Turning this piece by half a turn locks or frees the tool on a robot tool changer. Datum: the changer's main axis, which the piece crosses; y runs along the piece toward its lever.

- Bearings in the aluminium body: 13.010 mm from y 12.5 to 25; 12.010 mm from y −13.3 to −19.7. It is fitted from the lever end.
- Two hooks, at 8 to 12.5 mm on either side of the axis, with a 13.10 mm bore centred 0.21 mm nearer the joint than the bearings. Locked, it draws them in with 0.055 ±0.013 mm of interference.
- Open, it must pass a slot from 0.2 mm on one side of its axis to 6.48 on the other.
- Stop: a fixed 3.5 mm dog at y 19, tip 4.6 mm from the bearing axis; 180° of turn.
- Lever: fork 8.1 mm wide on a pressed 3 m6 cross pin at y 27.8.
- Loads: 2.4 kN on the hooks, 4 N m.
- 5,000 cycles, greased; 1,000 a year.

A half round does both jobs: it slips through the slot when open and fills the hooks when locked. I turn and mill it from tempered 42CrMo4. Journals and cam are induction hardened and ground, because they slide under load.

The cam is 12.4 mm across with 0.25 mm of throw. Its crest reaches 6.45 mm from the axis, just inside the 6.49 mm journal, so the piece still slides in through the upper bearing. I grind it in classes 0.01 mm apart to hit the interference. Its long edges are rounded to R1, so they enter under the hooks without cutting, and R1.5 roots lead into the journals.

Journals of 12.98 and 11.98 mm leave 0.03 mm for grease. A 3.6 mm groove round half the upper journal takes the dog; its two ends are the stops.

The 8 mm square tang has a 2.98 mm hole that grips the cross pin. A centre hole in its tip supports the piece for turning and grinding.

CAD program (CadQuery, mm):

```python
"""Bolt. Along Z, which is the brief's y, with the origin on the main axis; the flat of the half round looks toward the program's +Y, across the piece."""

import cadquery as cq
from math import acos, cos, degrees, hypot, radians, sin, sqrt, tan

HEAD_H = 24
EDGE_BREAK = 0.3
ANODISE = 0.025  # +-0.003
GROWTH = ANODISE / 2
H7_ALLOWANCE = 2 * GROWTH + 0.01  # a bore cut so much over size leaves the bath in the middle of H7
PIN_PRESS = 0.02
PIN_CHAMFER = 0.2
BOLT_Z = -11
BOLT_BORE_D = 13 + H7_ALLOWANCE  # 13 H7 when anodised
FOOT_BORE_D = 12 + H7_ALLOWANCE  # 12 H7 when anodised
BOLT_PLAY = 0.03  # H7/f6 in the anodised bores, greased
BOLT_D = BOLT_BORE_D - 2 * GROWTH - BOLT_PLAY
FOOT_D = FOOT_BORE_D - 2 * GROWTH - BOLT_PLAY
BOLT_FOOT = 19.5  # main axis to the lower end
BOLT_SHOULDER = 24.5
BOLT_TIP = 30.5
FOOT_CHAMFER = 0.5
TANG_W = 8
TANG_CORNER_D = 11
TANG_CONE_H = 1.8
TANG_TOP_D = 8.3
TANG_ROOT_R = 0.5
CENTRE_HOLE_D = 1.6
CENTRE_HOLE_DEPTH = 2
CENTRE_SINK_D = 2.8
CENTRE_SINK_ANGLE = 60
CAM_D = 12.4  # ground in classes 0.01 apart: each head gets the bolt that gives the preload on a master adapter
CAM_THROW = 0.25
CAM_CREST = 45  # degrees behind the leading edge
CAM_L = 26
CAM_EDGE_R = 1
CAM_ROOT_R = 1.5
CAM_RUN_OUT = 3  # of the edges' cutter, beside the journals
CAM_LIFT = CAM_THROW * cos(radians(CAM_CREST))  # toward the robot, when locked
CAM_SHIFT = CAM_THROW * sin(radians(CAM_CREST))  # away from the flat
CAM_CENTRE = (-CAM_LIFT, -CAM_SHIFT)
STOP_Y = 19
STOP_SUNK = 0.4
STOP_L = 8
DOG_D = 3.5  # 0 / -0.3
DOG_TIP_R = HEAD_H + BOLT_Z - STOP_SUNK - STOP_L  # from the bolt's axis
GROOVE_W = DOG_D + 0.1
BOLT_TURN = 180
LEVER_RI = 25.3
LEVER_RO = 30.3
NOSE_R = (LEVER_RO - LEVER_RI) / 2  # round about the hinge: it clears the head however lever and bolt stand
HINGE_Y = LEVER_RI + NOSE_R
HINGE_D = 3  # m6, with the domed ends of DIN 7


def polar(r, angle):
    return r * cos(radians(angle)), r * sin(radians(angle))


def bolt_profile():
    """The bolt as turned, from the tang's tip to the foot."""
    r, foot = BOLT_D / 2, FOOT_D / 2
    return [(TANG_TOP_D / 2, BOLT_TIP), (TANG_CORNER_D / 2, BOLT_TIP - TANG_CONE_H), (TANG_CORNER_D / 2, BOLT_SHOULDER), (r - EDGE_BREAK, BOLT_SHOULDER),
            (r, BOLT_SHOULDER - EDGE_BREAK), (r, -CAM_L / 2), (foot, -CAM_L / 2), (foot, FOOT_CHAMFER - BOLT_FOOT), (foot - FOOT_CHAMFER, -BOLT_FOOT)]


def cam_edge(side):
    """Centre of the rounded edge on +X or -X, and the degrees past a quarter turn at which it meets the flank."""
    reach, drop = CAM_D / 2 - CAM_EDGE_R, CAM_EDGE_R - CAM_SHIFT
    return (side * sqrt(reach**2 - drop**2) - CAM_LIFT, -CAM_EDGE_R), 90 - degrees(acos(drop / reach))


def cam_flank(side):
    """The point where the rounded edge on +X or -X meets the flank."""
    (x, y), lean = cam_edge(side)
    dx, dy = polar(CAM_EDGE_R, -lean)
    return x + side * dx, y + dy


def cam():
    """The eccentric half round; its edges blend into both flat and flank."""
    left, right = cam_edge(-1)[0][0], cam_edge(1)[0][0]
    return (
        cq.Workplane("XY", origin=(0, 0, -CAM_L / 2))
        .moveTo(left, 0)
        .lineTo(right, 0)
        .tangentArcPoint(cam_flank(1), relative=False)
        .threePointArc((CAM_CENTRE[0], CAM_CENTRE[1] - CAM_D / 2), cam_flank(-1))
        .tangentArcPoint((left, 0), relative=False)
        .close()
        .extrude(CAM_L)
    )


def cam_cutaway():
    """What is milled from the bolt's middle: the flat, its two rounded edges, and their roots at the journals."""
    (right, _), lean = cam_edge(1)
    left = cam_edge(-1)[0][0]
    flank_right, flank_left = cam_flank(1), cam_flank(-1)
    low = -CAM_EDGE_R - CAM_RUN_OUT
    inset = (flank_right[1] - low) * tan(radians(lean))
    half_l = CAM_L / 2 + CAM_ROOT_R
    return (
        cq.Workplane("XY", origin=(0, 0, -half_l))
        .moveTo(left, 0)
        .lineTo(right, 0)
        .tangentArcPoint(flank_right, relative=False)
        .lineTo(flank_right[0] - inset, low)
        .lineTo(BOLT_D, low)
        .lineTo(BOLT_D, low + BOLT_D)
        .lineTo(-BOLT_D, low + BOLT_D)
        .lineTo(-BOLT_D, low)
        .lineTo(flank_left[0] + inset, low)
        .lineTo(*flank_left)
        .tangentArcPoint((left, 0), relative=False)
        .close()
        .extrude(2 * half_l)
        .faces("|Z")
        .edges()
        .filter(lambda edge: hypot(edge.Center().x, edge.Center().y) < BOLT_D / 2 + CAM_EDGE_R)
        .fillet(CAM_ROOT_R)
    )


def stop_groove():
    """A round-bottomed groove over half a turn; its two ends fit the stop screw's dog."""
    r = GROOVE_W / 2
    groove = (
        cq.Workplane("XZ")
        .pushPoints([(DOG_TIP_R + r, 0)])
        .slot2D(2 * GROOVE_W, GROOVE_W)
        .revolve(BOLT_TURN, (0, 0, 0), (0, 1, 0))
    )
    dx, dz = polar(r, 45)
    end = (
        cq.Workplane("XZ")
        .moveTo(DOG_TIP_R - r, 0)
        .threePointArc((DOG_TIP_R - dx, dz), (DOG_TIP_R, r))
        .lineTo(DOG_TIP_R + GROOVE_W, r)
        .lineTo(DOG_TIP_R + GROOVE_W, 0)
        .close()
        .revolve(180, (0, 0, 0), (1, 0, 0))
    )
    return groove.union(end).union(end.mirror("YZ"))


def tang_cutaway():
    """What is milled from round the square tang, which blends into the shoulder."""
    return (
        cq.Workplane("XY", origin=(0, 0, BOLT_SHOULDER))
        .circle(BOLT_D)
        .rect(TANG_W, TANG_W)
        .extrude(BOLT_TIP - BOLT_SHOULDER)
        .faces("<Z")
        .edges("%LINE")
        .fillet(TANG_ROOT_R)
    )


bolt = (
    cq.Workplane("XZ")
    .polyline([(0, BOLT_TIP), *bolt_profile(), (0, -BOLT_FOOT)])
    .close()
    .revolve(360, (0, 0, 0), (0, 1, 0))
)
bolt = bolt.cut(cam_cutaway())
bolt = bolt.cut(cq.Workplane("XY", origin=(0, 0, -CAM_L / 2)).circle(BOLT_D).extrude(CAM_L).cut(cam()))
bolt = bolt.cut(stop_groove().translate((0, 0, STOP_Y)))

# Square tang, with the hinge hole and the centre that it is turned and ground on
bolt = bolt.cut(tang_cutaway())
for side in (1, -1):
    tang_side = cq.Plane((side * TANG_W / 2, 0, HINGE_Y), (0, side, 0), (side, 0, 0))
    bolt = bolt.copyWorkplane(cq.Workplane(tang_side)).cskHole(HINGE_D - PIN_PRESS, HINGE_D + 2 * PIN_CHAMFER, 90)
bolt = bolt.copyWorkplane(cq.Workplane("XY", origin=(0, 0, BOLT_TIP))).cskHole(
    CENTRE_HOLE_D, CENTRE_SINK_D, CENTRE_SINK_ANGLE, CENTRE_HOLE_DEPTH
)

result = bolt
```
